- Plate that joins a front and a rear post at one end of an insect-sized robot's frame, while a moving link passes through it.
- Datum: the actuator's axis where it pierces the plate; y aft, z up.
- Posts: 0.16 thick, inner faces at y = ±0.675, with slots 0.20 x 0.98 high at z = 0 and ±2.7.
- Rails: 0.16 thick, inner faces at z = ±3.6, with slots 0.38 long at y = ±0.45.
- The moving link and its carrier fill y = ±0.25 and z = ±0.875. They travel 0.67 mm through the plate at 280 Hz and may shift 0.05 mm sideways. They must never touch.
- A fixed plate, y = 0.585 to 0.675 and z = ±0.6, butts against the outboard face to find its place.
- Anchors seat on the same face beyond z = ±3.35.
- 40 needed yearly.

The opening comes first. I make it 1.1 mm wide and 2.8 high at the middle, which leaves 0.30 mm beside the moving carrier, or 0.25 after its worst sideways shift. It can't be much wider: the plate is 1.35 mm across between the posts, so 0.125 mm remains on each side, and the fixed plate needs 0.09 of that to stop against.

Above and below, a narrower window, 0.8 wide and 5.4 high overall, takes out weight. It leaves 0.9 mm of solid plate at each end for the anchors.

Three tabs 0.9 high on each side plug into the posts, and two pegs 0.3 wide at each end enter the rails. All come flush with the far faces. Glue then makes an I-section of web and posts. The whole outline is one laser cut in 0.16 mm phenolic laminate.

The model, in CadQuery:

```python
"""Web. Joins the two posts into an I-section; the input link passes freely through its window.

Drawn flat about the actuator's axis: x here lies along the brief's y, y along its z, and the thickness runs outboard from z = 0.
The plate is symmetrical, so either way up will do.
"""

import cadquery as cq

FRAME_T = 0.16
PLATE_T = 0.09  # faces of the flexure laminates, and the caps
BOND_T = 0.0125  # sheet adhesive, tacked to each face sheet and cut with it; drawn as a glue line
STROKE_FILM_T = 0.05
DRIVE_FILM_T = 0.03
FRAME_H = 7.2  # between the rails
WINDOW_W, WINDOW_H, WINDOW_R = 0.8, 5.4, 0.3
PASSAGE_W, PASSAGE_H = 1.1, 2.8  # the window's wider middle, which the input link and its guide pass without touching
WEB_TAB, WEB_TAB_PITCH = 0.9, 2.7  # three into each post
WEB_PEG, WEB_PEG_PITCH = 0.3, 0.9  # two into each rail
CONNECTOR_T = 0.18
SPACER_T = FRAME_T
FACE_T = BOND_T + PLATE_T
STROKE_STRIP_T, DRIVE_STRIP_T = (film + 2 * FACE_T for film in (STROKE_FILM_T, DRIVE_FILM_T))
STRIP_GAP = SPACER_T + 2 * BOND_T
CRANK = (STROKE_STRIP_T + DRIVE_STRIP_T) / 2 + STRIP_GAP  # film to film: 0.43, or 2,300 rad/m
INPUT_Y = (CONNECTOR_T + DRIVE_FILM_T) / 2 + BOND_T
STROKE_Y = INPUT_Y + CRANK
POST_Y = STROKE_Y + (STROKE_STRIP_T + FRAME_T) / 2
WEB_W = 2 * POST_Y - FRAME_T  # between the posts

window = cq.Workplane("XY").rect(WINDOW_W, WINDOW_H).extrude(FRAME_T).edges("|Z").fillet(WINDOW_R)
passage = cq.Workplane("XY").rect(PASSAGE_W, PASSAGE_H).extrude(FRAME_T).edges("|Z").fillet(WINDOW_R)

web = (
    cq.Workplane("XY")
    .rect(WEB_W, FRAME_H)
    .extrude(FRAME_T)
    .pushPoints([(0, -WEB_TAB_PITCH), (0, 0), (0, WEB_TAB_PITCH)])
    .rect(2 * POST_Y + FRAME_T, WEB_TAB)
    .extrude(FRAME_T)
    .pushPoints([(-WEB_PEG_PITCH / 2, 0), (WEB_PEG_PITCH / 2, 0)])
    .rect(WEB_PEG, FRAME_H + 2 * FRAME_T)
    .extrude(FRAME_T)
    .cut(window)
    .cut(passage)
)

result = web
```
